- Drives the toothed belt of a banknote counter from its feed motor.
- Motor: 2,000 rpm, 0.12 N m.
- Belt: HTD 3M, 6 mm wide, centred 104.25 mm from the machine's middle. It also runs over a 60-tooth pulley, which must turn at about 670 rpm, and a third pulley with a flange on the outer side.
- Shaft: 6 mm across, with a flat 2.5 mm from its axis. The flat starts at 99 mm, where the full round forms a stop. A clip's inner face lies at 109.7 mm.
- Motor screw heads stand 15 mm or more from the axis and reach out to 99.1 mm.
- The belt must not run off toward the machine.
- Indoor use, without oil. 30,000 a year.

The speeds fix the teeth: 60 x 670 / 2,000 gives 20. Their pitch radius is 9.55 mm, so the belt pulls with 0.12 / 0.00955 = 12.6 N. Moulded acetal is enough for that and runs dry.

The toothed part is 7.5 mm wide for the 6 mm belt and is centred on it. One flange, 1.5 mm thick and 22.3 mm across, stands on the machine's side. The third pulley guards the other side, so a second flange is not needed, and the teeth can be drawn straight out of the mould. The flange passes well inside the screw heads.

A D-shaped bore, 0.1 mm over the shaft, takes the torque on the flat. The hub goes on past the teeth to a total length of 10.5 mm, which fills the space between stop and clip to within 0.2 mm. Only about 3 mm of material lies between the hub and the bottoms of the tooth grooves, so it is left solid.

CAD program (OpenSCAD, mm):

```openscad
/* Motor pulley. z = 0 is the flange's face on the machine's side, 99 mm from the machine's middle; z points away from the machine. */

$fn = 96;

DRAFT = 1;
MOTOR_SHAFT = 6;
MOTOR_FLAT = 2.5;
PULLEY_L = 10.5;
FLANGE = 1.5;
BELT_PITCH = 3;
PITCH_LINE = 0.38;
TOOTH_R = 0.28;
MOTOR_TEETH = 20;
eps = 0.01;

// A round boss along z, d across at its end, with draft.
module post(d, start, end) {
    translate([0, 0, start])
        cylinder(h = end - start, r1 = d / 2 + (end - start) * tan(DRAFT), r2 = d / 2);
}

// A round with a flat at +y, along z.
module flatted(d, flat, start, end) {
    translate([0, 0, start])
        linear_extrude(end - start)
            difference() {
                circle(d = d);
                translate([-d / 2, flat]) square(d);
            }
}

function pitch_r(teeth) = teeth * BELT_PITCH / PI / 2;

// The belt profile: round-bottomed grooves between teeth with rounded tips.
module toothed(r, teeth) {
    groove_r = 1.9 / 2;
    groove_x = r - (2.5 - 1.9) / 2; // centre of the groove's round bottom
    step = 360 / teeth;

    linear_extrude(PULLEY_L - FLANGE)
        // tip rounding, tangent to the rim and to the groove's bottom
        offset(r = TOOTH_R) offset(delta = -TOOTH_R)
            difference() {
                circle(r);
                for (i = [1 : teeth])
                    rotate(i * step) translate([groove_x, 0]) circle(groove_r);
            }
}

teeth = MOTOR_TEETH;
d = MOTOR_SHAFT;
flat = MOTOR_FLAT;

r = pitch_r(teeth) - PITCH_LINE;
hub = d / 2 + 2;

difference() {
    union() {
        toothed(r, teeth);
        cylinder(h = FLANGE, r = r + 2);
        post(2 * hub - 0.3, 1, PULLEY_L);
    }
    flatted(d + 0.1, flat + 0.05, -eps, PULLEY_L + eps);
}
```
